This part holds a thin antenna in a drone's plastic bracket and has to let it bend in a crash and spring back. Along the antenna's axis, with zero at the outer mouth of the bracket's 4.1 mm socket, which is about 7 mm deep, the antenna is a 2 mm brass sleeve from -6.6 to 8 mm and then a bare 0.6 mm copper wire out to 21.2 mm; it is pushed in from the inner end, followed by its lead. Each drone has two, which makes 60,000 a year.

The antenna should give and return, and nothing should need glue or a clip. A silicone sleeve does both through its fits, except that the antenna's bare copper wire stays bent, and compression moulding suits its plain round shape.

It is 4.4 mm in diameter, 0.3 over the socket, and goes 5.4 mm in, with a small chamfer to start it. Its 1.8 mm bore is stretched over the 2 mm brass sleeve. At 8 mm the bore steps down to 1 mm, which clears the wire and stops the brass, so the antenna always ends up at the same depth in the rubber. Nothing stops the rubber itself in the socket, and the push from the inner end tends to drive it out, so a slotted gauge must hold its outer end 11.4 mm from the mouth while the antenna goes in.

The weak point is where the stiff sleeve becomes thin wire. The rubber therefore runs on to 11.4 mm, 3.4 mm past that step, narrowing to 2.7 mm through rounded shoulders. This only softens a sharp kink: silicone of about 2.5 MPa adds about 1% to the copper wire's bending stiffness. The brass sleeve springs back with the rubber, but the wire doesn't: even hard copper, yielding at 300 MPa, stays bent after a sideways push of about 0.5 N at its end, 13.2 mm from the brass. For the whole antenna to spring back, it must be bought with a wire of superelastic nickel-titanium, which recovers from about 6% strain, or a bend of 5 mm radius; it is crimped on, since it hardly takes solder. Spring steel isn't enough: yielding at about 1500 MPa, it stays bent once its end is pushed some 1.5 mm out of line with the brass. The mould's stepped pin draws out of the wide end.

CAD program (CadQuery, mm):

```python
"""Antenna mount."""

import cadquery as cq

LEAD_IN = 0.3
ANTENNA_D = 4.4
ANTENNA_SEAT = 5.4
DIPOLE_FEED = 8
MOUNT_BORE = 1.8
MOUNT_END = 11.4

r = ANTENNA_D / 2
section = (
    cq.Sketch()
    .polygon([
        (MOUNT_BORE / 2, -ANTENNA_SEAT),
        (r - LEAD_IN, -ANTENNA_SEAT),
        (r, LEAD_IN - ANTENNA_SEAT),
        (r, 7),
        (1.35, 8.8),
        (1.35, MOUNT_END),
        (0.5, MOUNT_END),
        (0.5, DIPOLE_FEED),
        (MOUNT_BORE / 2, DIPOLE_FEED),
        (MOUNT_BORE / 2, -ANTENNA_SEAT),
    ])
    .vertices(cq.selectors.BoxSelector((1, 6, -1), (3, 10, 1)))
    .fillet(2)
    .reset()
)
mount = cq.Workplane("XZ").placeSketch(section).revolve(360, (0, 0, 0), (0, 1, 0))

result = mount
```
